A crawler's rear camera has to hang from the roof of its housing, looking out through a hole in the end wall.

Take the camera's optical axis and the plane of its back as datums. The camera is 32 × 32 × 9 mm and weighs 20 g. It has four M2 threads on a 28 mm square, and its lead leaves from the middle of its back. The roof's underside is 32 mm above the axis. Two M3 countersunk sealing screws come down through it, 31 mm to either side of the axis and 4 mm ahead of the camera's back; they reach 4 mm below the roof.

The room is 84 mm wide and ends 30 mm below the axis; the end wall's inner face is 11 mm ahead of the camera's back. Allow 10 N on the camera for knocks. Dry gas inside; 150 a year.

The screws from the roof and the camera's back are square to each other, so the hanger is an angle. Bent sheet of 3 mm would give the M3 screws only 3 mm of thread. Milled from 6061-T6 plate, the flange can be 5 mm thick and use all 4 mm that the screws offer, and the two faces come out square.

The flange is 70 mm wide to reach both screws. Below it hangs a plate 3 mm thick and 36 mm wide, down to 18 mm below the axis, which backs the whole camera. With 10 N at the camera it bends by 10 × 32 / (36 × 3² / 6) ≈ 6 MPa.

Radii of 6 mm join plate and flange. Four 2.4 mm holes take the camera's screws from behind, and a 12 mm hole lets its lead out.

The part in CadQuery (millimetres):

```python
"""Camera hanger."""

import cadquery as cq

CLEARANCE = {2: 2.4, 2.5: 2.9, 3: 3.4, 4: 4.5, 5: 5.5, 6: 6.6}  # ISO 273
VAULT = 62
WINDOW_Z = 30
CAMERA_Y, CAMERA_T, CAMERA_W, CAMERA_HOLES, HANGER_SCREWS = 31, 9, 32, 28, [(-31, 36), (31, 36)]


def make_camera_hanger():
    """Carries the rear camera under the housing's roof. z is up, and the camera looks along -y: its axis is at x = 0, z = 30, and its back at y = 40."""
    back = CAMERA_Y + CAMERA_T
    height = VAULT - WINDOW_Z + CAMERA_W / 2 + 2
    plate = cq.Workplane("XY", origin=(0, back, VAULT - height)).box(
        CAMERA_W + 4, 3, height, centered=(True, False, False)
    )
    hanger = (
        cq.Workplane("XY", origin=(0, CAMERA_Y, VAULT - 5))
        .box(2 * HANGER_SCREWS[1][0] + 8, CAMERA_T + 3, 5, centered=(True, False, False))
        .union(plate)
    )
    hanger = (
        hanger.edges("|Y")
        .edges(cq.selectors.BoxSelector((-CAMERA_W, back, VAULT - 6), (CAMERA_W, back + 3, VAULT - 4)))
        .fillet(6)
    )
    camera_plane = cq.Workplane("XZ", origin=(0, back, WINDOW_Z))
    return (
        hanger.copyWorkplane(cq.Workplane("XY", origin=(0, 0, VAULT)))
        .pushPoints(HANGER_SCREWS)
        .hole(3, 5)
        .copyWorkplane(camera_plane)
        .rect(CAMERA_HOLES, CAMERA_HOLES, forConstruction=True)
        .vertices()
        .hole(CLEARANCE[2], 3)
        .copyWorkplane(camera_plane)
        .pushPoints([(0, 0)])
        .hole(12, 3)
    )


result = make_camera_hanger()
```
